The upper body is the frame of a refrigerant coupler valve at 34 bar, 20,000 a year, and holds a sliding plunger, a knob, a hose fitting and a lower body. Measured up the axis from its lower end, a car port's 12.0 mm nose reaches 4.5; the lower body's female M18x1 runs from 2.6 to 8.0, behind a 16.5 mm bore; the hose fitting's M8x0.75 spigot, 4.7 mm long under a 9.8 mm collar, enters square at 18.5, its collar 9.5 mm from the axis; and the knob, also M18x1, lands at 23.6. The plunger, 8.92 mm but 8.2 mm over its top 7.2 mm, with a 5.92 mm post, must stop at 27.8 under 900 N; the 8 mm thrust washer on its post comes down to 31.2; O-rings of 11.8x1.8, 8.5x1.5 and 6x1.2 mm seal nose, plunger and post, and a 10 mm cross pin on the valve must be stopped at 9.2.

Everything but the side hole and the flats is round, so I turn it from C360 brass bar and nickel plate it. Bores and seal grooves come in one chucking, which keeps them concentric.

The grooves are 15, 11.4 and 7.9 mm across. Round the nose that leaves 1.5 mm for a 1.8 mm cord, a squeeze of 17 percent, and the other two come out alike. A 20 degree funnel leads the nose into its seal.

A 10.6 mm bore ends at 9.2 and steps down to 9 mm, which catches the cross pin by 0.5 mm at each end. Round the side hole a channel of 9.8 mm keeps the hole's edge off the plunger. The plunger stops on the end of the bore. The lip there is 0.8 mm thick, and 900 N shears it with at most 900 / (π x 7.9 x 0.8) = 45 MPa.

Four flats, 19 mm across on a 22 mm round, give the fitting's collar a flat seat.

The model, in OpenSCAD:

```openscad
// Upper body.

$fn = 96;

EPS = 0.01;
PLAY = 0.1;
EDGE = 0.3;
STROKE = 4.8;
LIFT = 1.8;
LIFT_SHUT = 0.2;  // all the lift that the shut knob leaves the valve: too little to open it
PORT_NOSE_D = 12;
PORT_NOSE_L = 4.75;
PORT_TIP_Z = 12.5;  // the latched port's tip above the lower body's mouth
PORT_FLOAT = 0.4;  // from there to the floor of the throat
CORE_PRESSED = 10.5;  // its valve core rests 8.3 to 9.3 deep, and is pressed to this depth
THREAD_D = 18;
THREAD_EDGE = 0.7;
RELIEF_W = 1.3;
RELIEF_D = 16.6;
SOCKET_L = PORT_TIP_Z - PORT_NOSE_L;
PILOT_BORE = 16.5;
LOWER_H = 16;
BODY_Z = SOCKET_L + 0.25;  // this end stands free: the lower body tightens on the shoulder
BODY_D = 22;
BODY_AF = 19;
BODY_FROM = LOWER_H - BODY_Z;
BODY_TO = 23.6;
SHOULDER_EDGE = 0.5;
SIDE_Z = 18.5;
// soft edges of the flats, and the faint seam along one, on body and fitting alike
BLEND = 1.5;
SEAM_R = 1;
SEAM_H = 0.1;
BODY_H = 31.4;
PILOT_D = PILOT_BORE - PLAY;
PILOT_L = 1.6;
THROAT_D = PORT_NOSE_D + 2 * PLAY;
THROAT_L = PORT_TIP_Z + PORT_FLOAT - BODY_Z;
// 20 degrees a side: it rights a tilted port
FUNNEL_D = 13.4;
FUNNEL_L = 1.6;
BORE_D = 9;
BORE_L = 27.8;
BACK_D = 8.6;
POST_HOLE_D = 6;
SPOTFACE_L = 0.4;
GLAND_D = 15;
GLAND_W = 2.2;
GLAND_Z = 2.8;
GROOVE_D = 11.4;
GROOVE_W = 2;
GROOVE_Z = 12.7;
// the ring channel keeps the side hole's edge off the plunger
CHANNEL_D = 9.8;
CHANNEL_W = 8.2;
POST_GROOVE_D = 7.9;
POST_GROOVE_W = 1.6;
POST_GROOVE_Z = 29.4;
SPIGOT_D = 8;
CROSS_PIN_D = 1.5;
PIN_Z = PORT_TIP_Z - CORE_PRESSED - LIFT;
CROSS_PIN_TOP = PIN_Z + CORE_PRESSED + CROSS_PIN_D;
LOCK_D = 10.6;
LOCK_L = CROSS_PIN_TOP + STROKE + LIFT_SHUT - BODY_Z;

// Revolves an outline of [diameter, z] corners that is closed along the axis.
module turned(corners) {
    rotate_extrude()
        polygon(concat(
            [[0, corners[0][1]]],
            [for (c = corners) [c[0] / 2, c[1]]],
            [[0, corners[len(corners) - 1][1]]]
        ));
}

// A plain diameter, or a bore, from z0 to z1.
module step(d, z0, z1) {
    translate([0, 0, z0])
        cylinder(d = d, h = z1 - z0);
}

// A groove with its walls to both sides of z.
module groove(d, z, width) {
    step(d, z - width / 2, z + width / 2);
}

// Four flats that blend into the diameter d; the one on -x carries the seam.
// Between the blends the section is open, so the turned diameter stays whole.
module flats(d, across, height) {
    blend_at = d / 2 - BLEND;
    a = acos((across / 2 - BLEND) / blend_at);

    translate([0, 0, -EPS])
        linear_extrude(height + 2 * EPS) {
            hull()
                for (q = [0:90:270], t = [q - a, q + a])
                    translate(blend_at * [cos(t), sin(t)])
                        circle(BLEND);
            for (q = [0:90:270])
                rotate(q)
                    polygon([[0, 0], d * [cos(a), sin(a)], d * [sin(a), cos(a)]]);
            translate([SEAM_R - SEAM_H - across / 2, 0])
                circle(SEAM_R);
        }
}

module body() {
    difference() {
        intersection() {
            turned([
                [PILOT_D - 2 * EDGE, 0],
                [PILOT_D, EDGE],
                [PILOT_D, PILOT_L],
                [THREAD_D - 2 * THREAD_EDGE, PILOT_L],
                [THREAD_D, PILOT_L + THREAD_EDGE],
                [THREAD_D, BODY_FROM - RELIEF_W],
                [RELIEF_D, BODY_FROM - RELIEF_W],
                [RELIEF_D, BODY_FROM],
                [BODY_D - 2 * EDGE, BODY_FROM],
                [BODY_D, BODY_FROM + EDGE],
                [BODY_D, BODY_TO - SHOULDER_EDGE],
                [BODY_D - 2 * SHOULDER_EDGE, BODY_TO],
                [RELIEF_D, BODY_TO],
                [RELIEF_D, BODY_TO + RELIEF_W],
                [THREAD_D, BODY_TO + RELIEF_W],
                [THREAD_D, BODY_H - THREAD_EDGE],
                [THREAD_D - 2 * THREAD_EDGE, BODY_H]
            ]);
            flats(BODY_D, BODY_AF, BODY_H);
        }

        turned([
            [FUNNEL_D, -EPS],
            [FUNNEL_D, 0],
            [THROAT_D, FUNNEL_L],
            [THROAT_D, THROAT_L]
        ]);
        step(LOCK_D, 0, LOCK_L);
        step(BORE_D, 0, SIDE_Z);
        step(BACK_D, 0, BORE_L);
        step(POST_HOLE_D, 0, BODY_H + EPS);

        step(BACK_D, BODY_H - SPOTFACE_L, BODY_H + EPS);
        groove(GLAND_D, GLAND_Z, GLAND_W);
        groove(GROOVE_D, GROOVE_Z, GROOVE_W);
        groove(CHANNEL_D, SIDE_Z, CHANNEL_W);
        groove(POST_GROOVE_D, POST_GROOVE_Z, POST_GROOVE_W);
        translate([0, 0, SIDE_Z])
            rotate([0, 90, 0])
                cylinder(d = SPIGOT_D, h = BODY_AF / 2 + EPS);
    }
}

body();
```
